In a fibre plug, a ceramic ferrule must slide back under a spring without turning. The barrel carries it. Sizes in mm, x back from the plug's nose.

- Ferrule: 1.2463 to 1.2495 across, 6.5 long, rear edge chamfered 0.1, tip at x −1.8; 4.95 of it stands free.
- Housing: 2.15 hole ending at x 3.85 in a 45° cone, then a hexagonal hole, 2.85 across flats. The barrel rests on the cone, and must float sideways once pushed back 0.5.
- Rear cap: front face at x 7.2 with a 2.57 hole; it stops the barrel after 1.2 of travel.
- Spring: 2.3 outside, 1.6 inside, front end at x 6; presses with up to 6.5 N.
- Tube over the rear end: 1.5 outside, 1.3 bore, front end at x 7.2.
- Fibre: 0.6 over its buffer, fed in from behind and bonded with epoxy.

Make 200,000 a year for dry indoor use.

Free-cutting brass C360, turned from hexagon bar, gives the keyed flange without milling. One chucking keeps bore, cone and tail in line; a second spindle then cuts the funnel at the rear.

The ferrule seat is reamed to 1.23 mm for a press fit over 1.35 mm of length. Its mouth is chamfered to lead the ferrule in. The 1.9 mm front has 0.125 mm of room all round in the housing, and the flange 0.075 mm, so the ferrule can align itself once the cone lifts.

The flange is 2.7 mm across flats and ends at x 6, which leaves the 1.2 mm of travel. Its corners measure 3.1 mm, so they land on the cap's face around the 2.57 mm hole. A 1.5 mm stem centres the spring.

The tail is 1.35 mm, 0.05 mm tight in the tube, and tapers to 1.25 mm so that the tube starts easily. A 1.15 mm funnel leads the fibre into the 0.7 mm bore.

The model, in CadQuery:

```python
"""Barrel. Carries the ferrule: seat cone, hexagon flange, spring seat, and a tail for the guide tube that funnels the fibre in"""

import math

import cadquery as cq

catch_x, tip_to_catch = 8.6, 10.4
ferrule_len = 6.5
ferrule_out = 4.95
tip_x = catch_x - tip_to_catch
seat_d = 2.15
seat_x = 3.85
barrel_x = tip_x + ferrule_out
barrel_d, flange_af, flange_end, barrel_end = 1.9, 2.7, 6, 9.6
ferrule_seat_d, ferrule_chamfer, buffer_bore, funnel_d = 1.23, 0.1, 0.7, 1.15
stem_d, tail_d, tail_end_d, tail_lead = 1.5, 1.35, 1.25, 0.4
guide_x = 7.2
cone_x = seat_x - (seat_d - barrel_d) / 2


def turned(*steps):
    """A solid about X through the steps (x, diameter)."""
    profile = [(steps[0][0], 0), (steps[-1][0], 0), *[(x, d / 2) for x, d in reversed(steps)]]
    return cq.Workplane("XY").polyline(profile).close().revolve(360, (0, 0, 0), (1, 0, 0))


ferrule_end, clear_d = tip_x + ferrule_len, 2 * barrel_d
outside = turned((barrel_x, barrel_d), (cone_x, barrel_d), (cone_x + (clear_d - barrel_d) / 2, clear_d), (flange_end, clear_d), (flange_end, stem_d),
                 (guide_x, stem_d), (guide_x, tail_d), (barrel_end - tail_lead, tail_d), (barrel_end, tail_end_d))
bore = turned((barrel_x, ferrule_seat_d + 2 * ferrule_chamfer), (barrel_x + ferrule_chamfer, ferrule_seat_d), (ferrule_end, ferrule_seat_d),
              (ferrule_end, buffer_bore), (barrel_end - (funnel_d - buffer_bore) / 2, buffer_bore), (barrel_end, funnel_d))
barrel = (
    cq.Workplane("YZ", origin=(barrel_x, 0, 0))
    .polygon(6, flange_af / math.cos(math.pi / 6))
    .extrude(barrel_end - barrel_x)
    .intersect(outside)
    .cut(bore)
)

result = barrel
```
